Two upright plates, one on each side of a gripper's links, carry the pivots of both jaws; at 1,000 grippers a year that makes 2,000. Measure down from the robot's flange and sideways from the gripper's middle. The plate hangs from a deck whose underside is at 235 mm, and down to 250 mm it must stay within 116 mm of the middle, inside a box. The links turn on 10 mm pins, at 108 mm out and 300 mm down, and at 65 mm out and 360 mm down, on both sides. A cross bar ties the two plates together at 396 mm, in the middle. When the jaws squeeze, each outer pin pushes its plate up with 6.1 kN and each inner pin pulls it down with 3.2 kN. One plate also carries a small switch, 19 mm from the middle, on two M3 screws 281 and 301 mm down. The pins swing slowly, in dust.

All forces lie in the plate's plane, so a flat piece will do: 12 mm of 6061-T6, cut by laser, with the holes drilled and reamed in a jig.

The pivots get pressed-in bronze bushes, because the pins turn under load and dust would wear the aluminium. The holes are 12 mm, and the outer one sees 6,100 / (12 × 12) = 42 MPa.

The squeeze pushes the plate up against the deck. Its straight top edge takes that, and three M6 screws into the edge only carry weight. Up there the plate is 112 mm wide to each side to clear the box. Below the box it widens to 121 mm, which leaves 7 mm beside the outer holes. At the bottom it narrows to a tongue round the cross bar's screw.

Two M3 threads hold the switch. Both plates have them, so that one piece serves for either side.

The part in OpenSCAD (millimetres):

```openscad
// Gripper cheek.

$fn = 96;

GRIP_H = 250;
DECK_TOP = -215;
DECK_T = 20;
OUTER_PIVOT = [108, -300];
INNER_PIVOT = [65, -360];
CHEEK_T = 12;
FINGER_PIN = 10;
SPACER_Z = -396;
SPACER_W = 28;
YOKE_W = 28;
HOME_Z = -315;
HOME_W = 8;
HOME_GAP = 1;
M3_PITCH = 0.5;
M6_PITCH = 1;
M6_CLEARANCE = 6.6;
CORNER_R = 12;
eps = 0.1;

DECK_UNDER = DECK_TOP - DECK_T;
CHEEK_SCREW_Y = [-90, 0, 90];
HOME_Y = YOKE_W / 2 + HOME_GAP + HOME_W / 2;
HOME_SCREWS = [14, 34];

// The last point stands above the deck's underside, where the outline is cut off square.
CHEEK_HALF = [
    [30, SPACER_Z - SPACER_W / 2],
    [40, INNER_PIVOT[1] - 28],
    [OUTER_PIVOT[0] + 13, INNER_PIVOT[1] - 28],
    [OUTER_PIVOT[0] + 13, -GRIP_H - 24],
    [OUTER_PIVOT[0] + 4, -GRIP_H - 6],
    [OUTER_PIVOT[0] + 4, DECK_UNDER + 2 * CORNER_R]
];
GRIP_CHEEK = concat(
    CHEEK_HALF,
    [for (i = [len(CHEEK_HALF) - 1 : -1 : 0]) [-CHEEK_HALF[i][0], CHEEK_HALF[i][1]]]
);

module cheek_outline() {
    difference() {
        // outer corners, then inner corners
        offset(r = CORNER_R) offset(delta = -CORNER_R)
            offset(r = -CORNER_R) offset(delta = CORNER_R)
                polygon(GRIP_CHEEK);
        translate([-200, DECK_UNDER]) square([400, 100]);
    }
}

module through_hole(d) {
    translate([0, 0, -eps]) cylinder(d = d, h = CHEEK_T + 2 * eps);
}

// A tapped hole down from the origin: thread, core and drill point.
module tapped_hole(m, pitch, length) {
    r = (m - pitch) / 2;
    depth = length + 3 * pitch;
    rotate_extrude()
        polygon([
            [0, 2], [m / 2, 2], [m / 2, -length], [r, -length],
            [r, -depth], [0, -depth - r / tan(59)]
        ]);
}

difference() {
    linear_extrude(CHEEK_T) cheek_outline();

    // finger pivots
    for (s = [1, -1], p = [OUTER_PIVOT, INNER_PIVOT])
        translate([s * p[0], p[1], 0]) through_hole(FINGER_PIN + 2);

    // spacer screw
    translate([0, SPACER_Z, 0]) through_hole(M6_CLEARANCE);

    // deck screws
    for (y = CHEEK_SCREW_Y)
        translate([y, DECK_UNDER, CHEEK_T / 2])
            rotate([-90, 0, 0]) tapped_hole(6, M6_PITCH, 18);

    // home screws
    for (x = HOME_SCREWS)
        translate([HOME_Y, HOME_Z + x, 0])
            rotate([180, 0, 0]) tapped_hole(3, M3_PITCH, 7.5);
}
```
